Rain and clippings must stay out of a mower's battery box, which is open at the top and needs a cover that one person can take off for service. Seen from above the box is a T: from its front wall it is 456 mm wide for 148 mm, then 344 mm wide back to 211 mm, and its side walls have M4 threads 25 and 122 mm behind the front, 6.5 mm below their top edge. The engine's plastic cover stands 6 mm ahead of the front wall and another box 18 mm behind the rear wall, the engine shakes everything at 50 Hz, and 500 covers a year are required.

Water should run off outside the walls, so the lid overlaps them like a shoebox lid. It is 1.5 mm DC01, laser-cut, folded and powder-coated; a pressed lid would need a large tool for 500 pieces.

Eight lips, 15 mm deep, follow the T. They stand 0.5 mm off the walls, which allows for two coats of paint and the folds' tolerance. At the front, gap and sheet take 2 mm of the 6 mm before the engine's cover.

The inner corners of the T need care, because in the flat blank the lips of the step and of the narrow side would overlap. The step's lip therefore starts 14.5 mm beyond the narrow side's lip, and small slits free the folds. That short piece has no lip, which I accept. Left open, though, the slits would let rain in: all four end 0.5 mm inside the walls' inner faces, and each would leave a hole of 0.5 x 1.5 mm straight into the box. The folds need them that long, so polyurethane sealant fills each 1.5 mm slit. It goes in after coating, because it would not stand the oven, and is wiped flush underneath to stay clear of the walls.

Four 4.5 mm holes for the screws sit in the side lips, 9 mm below the top. They are drilled after folding, so they line up with the threads.

The model, in FreeCAD:

```python
"""Box lid. Origin on top, over the box's front face."""

import math
import FreeCAD as App
import Part
from FreeCAD import Vector

SHEET = 1.5  # also the inside radius of its bends
BEND = 2 * SHEET
LAP = 0.5  # gap under an overlapping cover, for two coats and the folds' tolerance
BOX_WING_L = 148
BOX_L = 211
BOX_WING_W = 456
BOX_REAR_W = 344
LID_LIP, LID_SCREW_DROP, LID_SCREW_X = 15, 9, (-122, -25)
CLEAR = {3: 3.4, 4: 4.5, 5: 5.5, 6: 6.6, 8: 9, 10: 11}


def flange(a, b, height, t):
    """A lip folded square down from the top edge a-b, at an inside radius of t. The sheet lies to the left of a-b."""
    along = b - a
    rise = Vector(0, 0, -1)
    out = along.cross(Vector(0, 0, 1)).normalize()
    s = math.sqrt(0.5)

    def at(u, v):
        return a + out * u + rise * v

    outer = Part.Arc(at(0, 0), at(2 * t * s, 2 * t - 2 * t * s), at(2 * t, 2 * t))
    inner = Part.Arc(at(t, 2 * t), at(t * s, 2 * t - t * s), at(0, t))
    leg = [at(2 * t, 2 * t), at(2 * t, height), at(t, height), at(t, 2 * t)]
    edges = [outer.toShape()]
    edges += [Part.LineSegment(p, q).toShape() for p, q in zip(leg, leg[1:])]
    edges += [inner.toShape(), Part.LineSegment(at(0, t), at(0, 0)).toShape()]
    return Part.Face(Part.Wire(edges)).extrude(along)


inset, slit = SHEET - LAP, SHEET  # the slits are filled with polyurethane sealant after coating
front, step, rear = -inset, inset - BOX_WING_L, inset - BOX_L
wing, narrow = BOX_WING_W / 2 - inset, BOX_REAR_W / 2 - inset
past = narrow + LID_LIP + 1  # the step's lip starts beyond the unfolded side lip
left = [(front, wing - 0.5), (front - 0.5, wing), (step + 0.5, wing), (step, wing - 0.5), (step, past + slit), (step + 1, past + slit), (step + 1, past), (step - BEND, past),
        (step - BEND, narrow - 1), (step - BEND - slit, narrow - 1), (step - BEND - slit, narrow), (rear + 0.5, narrow), (rear, narrow - 0.5)]
last = 2 * len(left) - 1
lips = [1, 3, 10, len(left) - 1, last - 11, last - 4, last - 2, last]

corners = [Vector(x, y, 0) for x, y in left + [(x, -y) for x, y in left[::-1]]]
sheet = Part.Face(Part.makePolygon(corners + corners[:1])).extrude(Vector(0, 0, -SHEET))
flanges = [flange(corners[k], corners[(k + 1) % len(corners)], LID_LIP, SHEET) for k in lips]
lid = sheet.multiFuse(flanges).removeSplitter()

for x in LID_SCREW_X:
    lid = lid.cut(Part.makeCylinder(CLEAR[4] / 2, 2 * BOX_WING_W, Vector(x, -BOX_WING_W, -LID_SCREW_DROP), Vector(0, 1, 0)))

result = lid
Part.show(result)
```
